A tug on the pulse cables must not reach their lugs. Design one half of the clamp that prevents this; two halves make a clamp, so 80 halves are needed a year.

The two cables are round, 12.5 mm across, soft-jacketed and parallel, with centres 56 mm apart. They run 10 mm above the flat top of an insulating block. The block has M5 threaded holes on the clamp's centreline, midway between the cables and 49 mm to either side of that point. It offers a seat 144 mm wide and 20 mm deep with 5 mm corner radii.

An earthed metal cover passes over the clamp, 23 mm above the block and 148 mm wide inside. The clamp also closes the cover's open end, so no gap may admit a 12 mm finger once the cables are in. The conductors work at 2,000 V. Indoor use.

Both halves can be the same piece if it is symmetrical: one lies face up, the other face down on it. I mill it from 10 mm phenolic laminate, which insulates and puts the joint at the cables' centre height.

Each half is 144 x 20 mm with 5 mm corners, to match the seat. Two halves stand 20 mm high. That leaves 3 mm under the cover and 2 mm at each side, too little for a finger.

The grooves are 13 mm wide and 6 mm deep. Closed, they form an opening 13 x 12 mm, so a 12.5 mm cable is squeezed by 0.5 mm in height and has room to spread sideways. Below each groove 4 mm of laminate remains.

Three 5.5 mm holes take M5 screws, one between the cables and one outside each, so both cables are gripped evenly. Counterbores 12 mm wide and 3 mm deep sink the washers and most of the heads, which keeps them under the cover.

The part in CadQuery (millimetres):

```python
"""Cable cleat. Two of these squeeze the 12.5 pulse cables, in line with their lugs.
Drawn as the upper half: z = 0 is the joint, 10 above the block."""

import cadquery as cq

CLEAR = {4: 4.5, 5: 5.5, 6: 7.5, 8: 9, 10: 11}  # clearance hole for each M size
TERMINAL_X = 28
TERMINAL_Y = -180
BLOCK_FRONT = -247
BLOCK_R = 5
BLOCK_SCREW_X = 49
CLEAT_W, CLEAT_L, CLEAT_T, CABLE_W, CABLE_GRIP, CBORE_D, CBORE_DEPTH = 144, 20, 10, 13, 12, 12, 3
CLEAT_Y = BLOCK_FRONT + CLEAT_L / 2
SIDES = (-1, 1)
TERMINALS = [(i * TERMINAL_X, TERMINAL_Y) for i in SIDES]
CLEAT_HOLES = [(i * BLOCK_SCREW_X, CLEAT_Y) for i in (-1, 0, 1)]

cables = (
    cq.Workplane("XZ")
    .pushPoints([(x, 0) for x, _ in TERMINALS])
    .slot2D(CABLE_W, CABLE_GRIP)
    .extrude(CLEAT_L, both=True)
)

cleat = (
    cq.Workplane("XY")
    .rect(CLEAT_W, CLEAT_L)
    .extrude(CLEAT_T)
    .edges("|Z")
    .fillet(BLOCK_R)
    .cut(cables)
    .faces(">Z")
    .workplane(origin=(0, 0, CLEAT_T))
    .pushPoints([(x, 0) for x, _ in CLEAT_HOLES])
    .cboreHole(CLEAR[5], CBORE_D, CBORE_DEPTH)
)

result = cleat
```
